This cap closes one end of a ball carriage and turns two rows of 2.381 mm balls through 180 degrees. Datums: the steel block's end face, rail foot, mid-plane.

- Balls leave the block 6.2 out and enter 2.7 mm bores 10.7 out, all 5.7 up, at 1 m/s.
- A half-spool, radius 1.45 and 3.64 high, centred 8.45 out, forms each turn's inner wall. It must stay put during assembly. Grooves 0.2 deep in its flat back lead grease from its ends to the balls.
- A 0.5 mm wire lifts the balls off the rail. It runs from 4.6 out at the block to 5.93 out at 3.15 deep, then straight to 4.35 deep.
- Rail: 12 wide, 8 high, side grooves 1 deep. In the floor of each, a channel 0.9 wide clears the wire; it reaches 1.85 deep from the rail's side.
- Block: 27 wide, from 3 to 13 up. Pin holes 1.5 across, 1.1 deep, 11.5 out, 9.5 up. M2 screws 7 out, 10.2 up.
- A rubber wiper with the cap's outline, bonded to a steel plate, covers the outer face. The plate takes the screws' heads.
- Grease enters centrally, 10.5 up, and must reach both turns.
- Up to 60 °C, oil. 200,000 a year.

Unloaded balls press only lightly in the turns, so slippery, oil-proof acetal will do, and 200,000 a year pays for an injection mould. Everything opens along the rail, with 0.6 degrees of draft outside.

The turn is 2.7 mm across and reaches 3.6 mm deep. A thickness of 4.5 mm leaves 0.9 mm behind it. A tongue in each rail groove takes the balls over from the wire. Its blunt tip stands 2.1 mm back from the block, where the wire has already begun to lift them.

The wire's tail plugs into a 0.52 mm socket. The half-spool's seat is 3.6 mm high, so the spool is gripped by 0.04 mm.

Two 1.4 mm pins locate the cap on the block. Grease follows a duct 0.8 mm wide and 0.4 deep, which rings each screw hole and drops to the turn; the block closes it. Pockets 3.3 mm deep in the outer face thin the heavy places, which would otherwise sink.

CAD program (CadQuery, mm):

```python
"""End cap. The face that lies on the block is at x = 0."""

from math import cos, radians, sin
import cadquery as cq

RAIL_W = 12
RAIL_H = 8
MOUTH = 0.2
BALL_D = 2.381  # 3/32 inch
BALL_Y, BALL_Z = 6.2, 5.7
TURN_R = 2.25
PASSAGE_D = 2.7
TURN_Y = BALL_Y + TURN_R
TUNNEL_R = 0.5
SCREW_Y, SCREW_Z = 7, 10.2
SCREW_CLEAR_D = 2.2
CAP_W, CAP_T, CAP_TOP, CAP_BOTTOM = 26.6, 4.5, 12.4, 3.1
CAP_SHOULDER, CAP_FOOT, DRAFT = 1.5, 0.5, 0.6
CAP_GAP, SCOOP_R = 0.25, 1  # round the rail and in its grooves
SCOOP_X = 2.1  # the scoop's blunt tip, behind the retainer's ramp
PIN_D = 1.5
PIN_L = 0.9
PIN_Y = 11.5
PIN_Z = 9.5
CORES = [(3.2, 10.3, 2.6, 2.3), (10.9, 9.6, 2.7, 3.4)]  # pockets: y, z, width, height
CORE_DEPTH, CORE_R, CORE_FILLET = 3.3, 0.9, 0.4
OIL_D, OIL_Z = 2, 10.5
DUCT_W, DUCT_DEPTH, DUCT_RING_D = 0.8, 0.4, 3.2  # oil duct
GUIDE_R = 1.5
GUIDE_H = 3.6
PIN_PLAY = 0.1
WIRE_Y = 4.6
RAMP_R, RAMP_ANGLE, RAMP_L, KNEE_R = 3.3, 40, 0.5, 1  # each end curves with the turn and lifts the balls into it
TAIL_X = (RAMP_R + KNEE_R) * sin(radians(RAMP_ANGLE)) + RAMP_L * cos(radians(RAMP_ANGLE))
TAIL_Y = WIRE_Y + (RAMP_R + KNEE_R) * (1 - cos(radians(RAMP_ANGLE))) + RAMP_L * sin(radians(RAMP_ANGLE))
WIRE_SEAT_W = 0.52


def both_sides(y, z):
    return [(y, z), (-y, z)]


def end_outline():
    """The outside of caps and wipers."""
    return (
        cq.Sketch()
        .push([(0, (CAP_TOP + CAP_BOTTOM) / 2)])
        .rect(CAP_W, CAP_TOP - CAP_BOTTOM)
        .reset()
        .vertices(">Y")
        .chamfer(CAP_SHOULDER)
        .reset()
        .vertices("<Y")
        .chamfer(CAP_FOOT)
        .reset()
    )


def rail_opening():
    """Clears the rail, with a tongue in each of its grooves."""
    tunnel = (
        cq.Sketch()
        .push([(0, (RAIL_H + CAP_GAP) / 2)])
        .rect(RAIL_W + 2 * CAP_GAP, RAIL_H + CAP_GAP)
        .reset()
        .vertices()
        .fillet(TUNNEL_R)
        .reset()
    )
    tongues = (
        cq.Workplane("YZ")
        .pushPoints(both_sides(BALL_Y + SCOOP_R, BALL_Z))
        .slot2D(4 * SCOOP_R, 2 * SCOOP_R)
        .extrude(CAP_T, taper=DRAFT)
    )
    return cq.Workplane("YZ").placeSketch(tunnel).extrude(CAP_T, taper=-DRAFT).cut(tongues)


def cap_passages():
    """What is sunk into a cap's inner face."""
    # Ball turn with the return guide's seat; it cuts the tongue to a scoop
    passages = (
        cq.Workplane("YZ", origin=(0, TURN_Y, BALL_Z))
        .moveTo(0, -GUIDE_H / 2)
        .lineTo(GUIDE_R, -GUIDE_H / 2)
        .lineTo(GUIDE_R, -PASSAGE_D / 2)
        .lineTo(TURN_R, -PASSAGE_D / 2)
        .threePointArc((TURN_R + PASSAGE_D / 2, 0), (TURN_R, PASSAGE_D / 2))
        .lineTo(GUIDE_R, PASSAGE_D / 2)
        .lineTo(GUIDE_R, GUIDE_H / 2)
        .lineTo(0, GUIDE_H / 2)
        .close()
        .revolve(180, (0, 0), (0, -1))
    )
    # The scoop's tip is cut back square
    passages = passages.union(
        cq.Workplane("YZ")
        .center(BALL_Y - SCOOP_R, BALL_Z)
        .rect(2 * SCOOP_R, BALL_D)
        .extrude(SCOOP_X)
    )
    # Slot for the retainer's ramp, and socket for its tail
    for y, depth in ((WIRE_Y, TAIL_X), (TAIL_Y, CAP_T)):
        passages = passages.union(
            cq.Workplane("YZ")
            .center((y + TAIL_Y) / 2, BALL_Z)
            .rect(TAIL_Y - y + WIRE_SEAT_W, WIRE_SEAT_W)
            .extrude(depth)
        )
    # Oil duct, round the screw and down to the return guide
    duct = (
        cq.Workplane("YZ")
        .center(SCREW_Y, SCREW_Z)
        .circle(DUCT_RING_D / 2)
        .extrude(DUCT_DEPTH)
        .union(
            cq.Workplane("YZ")
            .center(SCREW_Y / 2, SCREW_Z)
            .rect(SCREW_Y, DUCT_W)
            .extrude(DUCT_DEPTH)
        )
        .union(
            cq.Workplane("YZ")
            .center(TURN_Y, (SCREW_Z + BALL_Z) / 2)
            .rect(DUCT_W, SCREW_Z - BALL_Z)
            .extrude(DUCT_DEPTH)
        )
    )
    return passages.union(duct).mirror("XZ", union=True)


outline, opening, passages = end_outline(), rail_opening(), cap_passages()
cap = cq.Workplane("YZ").placeSketch(outline).extrude(CAP_T, taper=DRAFT).cut(opening)

outer_face = cq.Workplane("YZ", origin=(CAP_T, 0, 0))
cap = cap.copyWorkplane(outer_face).pushPoints(both_sides(SCREW_Y, SCREW_Z)).hole(SCREW_CLEAR_D)
cap = cap.copyWorkplane(outer_face).pushPoints([(0, OIL_Z)]).hole(OIL_D)

# Cored out behind the wiper
for y, z, width, height in CORES:
    pockets = (
        cq.Sketch()
        .push(both_sides(y, z))
        .rect(width, height)
        .reset()
        .vertices()
        .fillet(CORE_R)
        .reset()
    )
    cap = cap.cut(
        cq.Workplane("YZ", origin=(CAP_T, 0, 0))
        .placeSketch(pockets)
        .extrude(-CORE_DEPTH, taper=DRAFT)
        .faces("<X")
        .edges()
        .fillet(CORE_FILLET)
    )
cap = cap.cut(passages)

# Locating pins
pins = (
    cq.Workplane("YZ")
    .pushPoints(both_sides(PIN_Y, PIN_Z))
    .circle((PIN_D - PIN_PLAY) / 2)
    .extrude(-PIN_L)
    .faces("<X")
    .edges()
    .chamfer(MOUTH)
)

result = cap.union(pins)
```
